Above the coffee in a stovetop pot, this part holds back the grounds while the brew passes, and a blocked bed of coffee can press on it with up to 3.5 bar. It must match common spares 66 mm across. Its edge is clamped upward against a flat seat, which begins 57 mm across, by a soft ring with a rebate 66.6 mm across and 0.6 mm deep; the coffee's surface lies 3.45 mm below that seat. It is taken out for washing, and 50,000 are needed a year.

A flat disc would not do. At 0.5 mm thick and clamped at 56 mm across, it would see 0.75 x 0.35 x 28² / 0.5² = 820 MPa, well over the yield of stainless steel 304.

So I dome it toward the coffee with a 135 mm radius. The thrust then runs as compression in the shell: 0.35 x 135 / (2 x 0.5) = 47 MPa, before allowing for the holes. The dome's lowest point comes 3.4 mm below the seat and just clears the coffee.

The edge is left flat, 66 mm across, for ring and seat to grip; at 0.5 mm it lies inside the rebate.

There are 169 holes of 0.8 mm in seven rings round a central one. The disc is perforated and blanked in one stroke, then domed and trimmed, and polishing breaks its edges for the hands that wash it.

The part in FreeCAD (millimetres):

```python
"""Filter, the way up it sits in the pot. z = 0 is the underside of its flat rim; the seat is at z = PLATE_T."""

from math import cos, pi, radians, sin, tan

import FreeCAD as App
import Part
from FreeCAD import Vector

FILTER_R, FILTER_DOME_R, FILTER_SLOPE = 33, 135, 10.5  # domed against the coffee's thrust, and clear of the bed
PLATE_T = 0.5  # sheet
HOLE_D = 0.8
HOLE_PITCH = 3.2
FILTER_RINGS = 7
SEAT_R = 28
BEND_R = 2  # underside of the bend between dome and rim

slope = radians(FILTER_SLOPE)
dome_z = FILTER_DOME_R / cos(slope) - SEAT_R * tan(slope)  # centre of the dome
bend_x = SEAT_R + BEND_R * tan(slope / 2)  # centre of the bend


def dome(r, angle):
    """Point of the section on the dome, at an angle from its axis."""
    return Vector(r * sin(angle), 0, dome_z - r * cos(angle))


def bend(r, angle):
    """Point of the section on the bend, where the sheet has that slope."""
    return Vector(bend_x - r * sin(angle), 0, r * cos(angle) - BEND_R)


def perforations(rings):
    """Centres of the holes: one on the axis and that many rings round it."""
    return [(0, 0)] + [
        (n * HOLE_PITCH * cos(i * pi / (3 * n)), n * HOLE_PITCH * sin(i * pi / (3 * n)))
        for n in range(1, rings + 1)
        for i in range(6 * n)
    ]


dome_top_r = FILTER_DOME_R - PLATE_T
bend_top_r = BEND_R + PLATE_T
holes = perforations(FILTER_RINGS)

rim_bottom = Vector(FILTER_R, 0, 0)
rim_top = Vector(FILTER_R, 0, PLATE_T)
section = [
    Part.Arc(dome(FILTER_DOME_R, 0), dome(FILTER_DOME_R, slope / 2), dome(FILTER_DOME_R, slope)),
    Part.LineSegment(dome(FILTER_DOME_R, slope), bend(BEND_R, slope)),
    Part.Arc(bend(BEND_R, slope), bend(BEND_R, slope / 2), bend(BEND_R, 0)),
    Part.LineSegment(bend(BEND_R, 0), rim_bottom),
    Part.LineSegment(rim_bottom, rim_top),
    Part.LineSegment(rim_top, bend(bend_top_r, 0)),
    Part.Arc(bend(bend_top_r, 0), bend(bend_top_r, slope / 2), bend(bend_top_r, slope)),
    Part.LineSegment(bend(bend_top_r, slope), dome(dome_top_r, slope)),
    Part.Arc(dome(dome_top_r, slope), dome(dome_top_r, slope / 2), dome(dome_top_r, 0)),
    Part.LineSegment(dome(dome_top_r, 0), dome(FILTER_DOME_R, 0)),
]
profile = Part.Face(Part.Wire([curve.toShape() for curve in section]))
plate = profile.revolve(Vector(0, 0, 0), Vector(0, 0, 1), 360)

drill_z = dome_z - FILTER_DOME_R - 1  # clear below the dome
drills = [Part.makeCylinder(HOLE_D / 2, PLATE_T - drill_z, Vector(x, y, drill_z)) for x, y in holes]
plate = plate.cut(drills)

result = plate
Part.show(result)
```
